On the right of a robot's elbow, one piece has to lock the elbow shaft in place and carry the upper eye of a balancing cylinder. Distances run outward from the arm's centre plane. The shaft, 79.98 mm across, ends at 190 with an M16 thread 34 deep. A bearing's inner ring ends at 117 and must be clamped from there; a 100 mm lip seal runs from 118 to 130; the arm's cheek has a 100 mm bore from 136 to 207. The cylinder's eye has a 50.08 mm bore, is 49.88 wide and centred at 355; an end plate with six M6 screws on a 38 mm circle keeps it on. The cylinder pulls with 25 kN, and the arm swings under it two shifts a day. Build 150 a year.

The eye hangs 148 mm outside the cheek, so this is a cantilever with 3.7 kN m at its root and a load that never rests. I turn it from 42CrMo4 and grind the fits.

Inside the arm it is a sleeve, 99.96 across, which slides over the shaft, fills the cheek's bore and presses on the bearing ring. The same diameter is the seal's track, hardened there. On a plain 1 mm chamfer, 98 mm across at the tip, the seal's lip could catch and tear, so the sleeve's end has a lead-in 4.5 mm long at 30 degrees to the axis, down to 95 mm. It ends at 121.5, short of the lip, which runs at about 126. Outside the cheek it tapers from 100 to 60 mm as the moment falls, which holds the bending stress between about 35 and 50 MPa. The 50 mm journal sees 55 MPa at its shoulder, before the notch is counted. In a sharp corner cracks would start, and a grinding wheel couldn't reach it, so there is an undercut of 1 mm radius, 0.2 deep in the journal. It also goes 0.5 into the shoulder's face, which keeps its radius clear of the eye's edge. The notch raises the stress about 2.3 times, to some 130 MPa, and the steel bears around 300 for good. The floor of the shaft's bore has a 1 mm radius too.

One M16 screw down a 26 mm bore pulls the bush onto the shaft through a 39 mm web. The web stops 1 mm short of the shaft's end, so the screw's whole force reaches the bearing. The journal's end has six M6 threads for the plate.

The part in CadQuery (millimetres):

```python
"""Elbow bush."""

import math
import cadquery as cq

LEAD_IN = 1
SEAL_LEAD_IN = (4.5, 30)  # length, and angle to the axis: it eases a shaft through a seal's lip
SLIP = 0.04
SNUG = 0.02
DRILL_POINT = 140
SHIM = 1

# Taper roller bearings to ISO 355, with the lip seals that share their bores
SMALL_BORE, SMALL_TRACK = 50, 60  # 32010 X
LARGE_BORE, LARGE_WIDTH, LARGE_TRACK = 80, 29, 100  # 32016 X
LARGE_DEPTH = 42  # of the seat in the housing

ANCHOR_FACE = 318
FORK_RIGHT = 207
UPPER_HUB = 130
PIN_COLLAR = 12
PIN_JOURNAL = 50
STUB_WEB = 40
SCREW_CLEAR = 17.5  # M16

C = LEAD_IN
PIN_END = PIN_COLLAR + PIN_JOURNAL
ELBOW_CONE = UPPER_HUB - LARGE_DEPTH + LARGE_WIDTH
SHAFT_END = 190
ELBOW_TRACK = (LARGE_TRACK - SLIP) / 2
BUSH_SCREW, BUSH_TIP, KEY_WAY = SHAFT_END + STUB_WEB, ANCHOR_FACE + PIN_END, 26
SEAL_TIP = ELBOW_TRACK - SEAL_LEAD_IN[0] * math.tan(math.radians(SEAL_LEAD_IN[1]))

bore = (LARGE_BORE - SNUG + SLIP) / 2
floor = SHAFT_END + SHIM
shoulder = ANCHOR_FACE + PIN_COLLAR
bevel = 0.5
corner = 1  # the corner at the floor of the shaft's bore is rounded
mid = corner * math.sqrt(0.5)

piece = (
    cq.Workplane("XZ")
    .moveTo(bore, ELBOW_CONE + bevel)
    .lineTo(bore + bevel, ELBOW_CONE)
    .lineTo(SEAL_TIP, ELBOW_CONE)
    .lineTo(ELBOW_TRACK, ELBOW_CONE + SEAL_LEAD_IN[0])
    .lineTo(ELBOW_TRACK, FORK_RIGHT + 13)
    .lineTo(SMALL_TRACK / 2, ANCHOR_FACE)
    .lineTo(SMALL_TRACK / 2, shoulder)
    .lineTo(SMALL_BORE / 2, shoulder)
    .lineTo(SMALL_BORE / 2, BUSH_TIP - C)
    .lineTo(SMALL_BORE / 2 - C, BUSH_TIP)
    .lineTo(KEY_WAY / 2, BUSH_TIP)
    .lineTo(KEY_WAY / 2, BUSH_SCREW)
    .lineTo(SCREW_CLEAR / 2, BUSH_SCREW)
    .lineTo(SCREW_CLEAR / 2, floor)
    .lineTo(bore - corner, floor)
    .threePointArc((bore - corner + mid, floor - corner + mid), (bore, floor - corner))
    .close()
    .revolve(360, (0, 0, 0), (0, 1, 0))
)

# The undercut at the journal's shoulder: 1 mm radius, 0.2 deep in the journal and 0.5 in the face, clear of the eye's edge
undercut = (
    cq.Workplane("XZ")
    .moveTo(SMALL_BORE / 2 + 0.8, shoulder + 1.25)
    .slot2D(3.5, 2, 90)
    .revolve(360, (0, 0, 0), (0, 1, 0))
)

# M6 screw holes, tapped 16 deep and drilled three pitches deeper
thread, tap_drill, tap_depth, pitch = 6, 5, 16, 1
drill_depth = tap_depth + 3 * pitch
drill_tip = drill_depth + tap_drill / 2 / math.tan(math.radians(DRILL_POINT / 2))
tapped = (
    cq.Workplane("XZ")
    .polyline([
        (0, -drill_tip),
        (tap_drill / 2, -drill_depth),
        (tap_drill / 2, -tap_depth),
        (thread / 2, -tap_depth),
        (thread / 2, 0),
        (0, 0),
    ])
    .close()
    .revolve(360, (0, 0, 0), (0, 1, 0))
    .val()
)
pin_screws = (
    cq.Workplane("XY", origin=(0, 0, BUSH_TIP))
    .polarArray(19, 0, 360, 6)
    .eachpoint(lambda loc: tapped.moved(loc), useLocalCoordinates=True)
)

result = piece.cut(undercut).cut(pin_screws)
```
